This plate closes the top of a quadcopter's frame. Datum: frame centre, x to the right; r runs outward along four arms at 45° to the nose, t across them. A second plate lies 9 mm below. Each motor sits at r 110 on four M3 screws, 16 mm apart along r and 19 mm across, with a 6 mm shaft clip in the middle, and pulls up with 9 N. An M3 guard screw passes at r 130. Leg ribs, 2 mm thick, stand between the plates at t ±14, with 8 mm tabs pointing up at r 44 and 66. M3 posts stand on 30.5 and 55 mm squares, and M3 clamp screws at x ±50. A plug 11.7 mm wide is tied down on each arm at r 68. Cables pass the body 39 mm out at right, left and nose, and others are tied at the tail edge. Indoor use, 300 a year.

Everything here is a flat pattern of holes, so I rout it from 2 mm phenolic laminate, which also insulates under the cables. With the second plate the arm works as a sandwich: 9 N × 65 mm over 11 mm between plate centres is 53 N in this plate at the arm's root. Even the two strips beside the arm's 18 × 16.4 mm window, 6.9 mm wide at the least, would carry that at about 2 MPa.

Two 4 mm slots in each arm leave a 12.4 mm spine, a little wider than the plug, for the tie to close round. The tab slots have 0.15 mm of play, and 1.6 mm relief holes at their corners let the tabs bear on flat ends. Three 17 × 9 mm slots pass the cables, and three 3.3 mm eyes at the tail take ties. Lugs of 11 mm carry the clamp screws beyond the body's sides.

CAD program (FreeCAD, mm):

```python
"""Upper plate."""

import math
import FreeCAD as App
import Part
from FreeCAD import Vector

SIDES = (-1, 1)
M3_HOLE = 3.3
SHEET = 2  # laminate, polycarbonate and aluminium alike
ARM_ANGLES = (-45, 45, 225, 135)  # rotors 1 to 4: rear right, front right, rear left, front left
MOTOR_R = 110
BODY_HALF, BODY_FLAT = 48, 15  # the body's sides, and half their length between two arms
ARM_NECK = (98, 14)
MOTOR_PAD_D = 30
TIP_R, TIP_D = 130, 10
SIDE_SCREW_X, SIDE_LUG_D = 50, 11
MOTOR_HOLES = [(-8, 0), (8, 0), (0, -9.5), (0, 9.5)]  # motor foot 16 x 19, M3
MOTOR_OPENING = 8
SPINE = 12.4
TIE_SLOT, TIE_SLOT_W, ARM_WINDOW = (46, 73), 4, (77, 95)
CABLE_SLOT_AT, CABLE_SLOT = 39, (17, 9)
TAIL_EYES, TAIL_EYE_Y = (-5.5, 5.5, 14), -43.5  # for the ties of the pack lead and the regulator's feed
CENTRE_WINDOW_D = 30
TOWER = 55
STACK = 30.5  # controller stack 30.5 x 30.5, M3
FOOT_L = 26
LEG_T = (FOOT_L + SHEET) / 2
LEG_TABS, TAB_L = (44, 66), 8
TAB_PLAY, TAB_RELIEF = 0.15, 0.8
TAB_SLOT_W = SHEET + TAB_PLAY
Z = Vector(0, 0, 1)


def grid(x, y, at=(0, 0)):
    """The four corners of a hole pattern."""
    return [(at[0] + i * x / 2, at[1] + j * y / 2) for i in SIDES for j in SIDES]


def pair(x, y):
    return [(-x, y), (x, y)]


def near(edges, points, reach=0.5):
    return [e for e in edges
            if any(math.hypot(e.CenterOfMass.x - x, e.CenterOfMass.y - y) < reach for x, y in points)]


def line(a, b):
    return Part.LineSegment(Vector(*a), Vector(*b)).toShape()


def arc(a, b, c):
    return Part.Arc(Vector(*a), Vector(*b), Vector(*c)).toShape()


def sheet(edges):
    """A closed outline in XY, as thick as the sheet."""
    return Part.Face(Part.Wire(edges)).extrude(Vector(0, 0, SHEET))


def disc(d, x=0, y=0):
    return Part.makeCylinder(d / 2, SHEET, Vector(x, y, 0))


def slot(length, width):
    """A slot along x, centred, by its overall length."""
    r = width / 2
    a = length / 2 - r
    return sheet([
        line((-a, -r), (a, -r)),
        arc((a, -r), (a + r, 0), (a, r)),
        line((a, r), (-a, r)),
        arc((-a, r), (-a - r, 0), (-a, -r)),
    ])


def turned(shape, angle):
    return shape.rotated(Vector(0, 0, 0), Z, angle)


TOWER_HOLES = grid(TOWER, TOWER)
STACK_HOLES = grid(STACK, STACK)


def frame_plan(tie_slot, cable_slots):
    """What the two frame plates share: outline, slots, motor, spoke and side screw holes."""
    root = App.Rotation(Z, -45).multVec(Vector(BODY_HALF, BODY_FLAT, 0))
    points = [(TIP_R, TIP_D / 2), (MOTOR_R, ARM_NECK[1]), ARM_NECK, (root.x, -root.y),
              (root.x, root.y), (ARM_NECK[0], -ARM_NECK[1]), (MOTOR_R, -ARM_NECK[1]), (TIP_R, -TIP_D / 2)]
    tip = arc((TIP_R, -TIP_D / 2), (TIP_R + TIP_D / 2, 0), (TIP_R, TIP_D / 2))
    arm = sheet(Part.makePolygon([Vector(x, y, 0) for x, y in points]).Edges + [tip])
    arm = arm.fuse(disc(MOTOR_PAD_D, MOTOR_R)).removeSplitter()
    cuts = [disc(MOTOR_OPENING, MOTOR_R), disc(M3_HOLE, TIP_R)]
    cuts += [disc(M3_HOLE, MOTOR_R + x, y) for x, y in MOTOR_HOLES]
    cuts += [slot(tie_slot[1] - tie_slot[0], TIE_SLOT_W).translated(
        Vector(sum(tie_slot) / 2, s * (SPINE + TIE_SLOT_W) / 2, 0)) for s in SIDES]
    arm = arm.cut(cuts)

    h, f = BODY_HALF, BODY_FLAT
    corners = [(h, -f), (h, f), (f, h), (-f, h), (-h, f), (-h, -f), (-f, -h), (f, -h), (h, -f)]
    plan = sheet(Part.makePolygon([Vector(x, y, 0) for x, y in corners]).Edges)
    plan = plan.multiFuse([turned(arm, angle) for angle in ARM_ANGLES]).removeSplitter()
    plan = plan.makeFillet(8, near(plan.Edges, corners))
    plan = plan.fuse(slot(2 * SIDE_SCREW_X + SIDE_LUG_D, SIDE_LUG_D)).removeSplitter()

    cuts = [disc(CENTRE_WINDOW_D)]
    cable_slot = turned(slot(*CABLE_SLOT), 90).translated(Vector(CABLE_SLOT_AT, 0, 0))
    cuts += [turned(cable_slot, 90 * i) for i in range(cable_slots)]
    cuts += [disc(M3_HOLE, x, y) for x, y in pair(SIDE_SCREW_X, 0)]
    return plan.cut(cuts)


def arm_window():
    length, width = ARM_WINDOW[1] - ARM_WINDOW[0], SPINE + TIE_SLOT_W
    box = Part.makeBox(length, width, SHEET, Vector(ARM_WINDOW[0], -width / 2, 0))
    return box.makeFillet(4, near(box.Edges, grid(length, width, (sum(ARM_WINDOW) / 2, 0))))


def tab_slot():
    x, y, r = (TAB_L + TAB_PLAY) / 2, TAB_SLOT_W / 2, TAB_RELIEF
    # the tab bears on flat ends
    return sheet([
        line((-x + 2 * r, -y), (x - 2 * r, -y)),
        arc((x - 2 * r, -y), (x - r, -y - r), (x, -y)),
        line((x, -y), (x, y)),
        arc((x, y), (x - r, y + r), (x - 2 * r, y)),
        line((x - 2 * r, y), (-x + 2 * r, y)),
        arc((-x + 2 * r, y), (-x + r, y + r), (-x, y)),
        line((-x, y), (-x, -y)),
        arc((-x, -y), (-x + r, -y - r), (-x + 2 * r, -y)),
    ])


plate = frame_plan(TIE_SLOT, 3)
arm_cuts = [arm_window()]
arm_cuts += [tab_slot().translated(Vector(r, s * LEG_T, 0)) for r in LEG_TABS for s in SIDES]
cuts = [turned(c, angle) for angle in ARM_ANGLES for c in arm_cuts]
cuts += [disc(M3_HOLE, x, y) for x, y in STACK_HOLES + TOWER_HOLES + [(x, TAIL_EYE_Y) for x in TAIL_EYES]]
plate = plate.cut(cuts)

result = plate
Part.show(result)
```
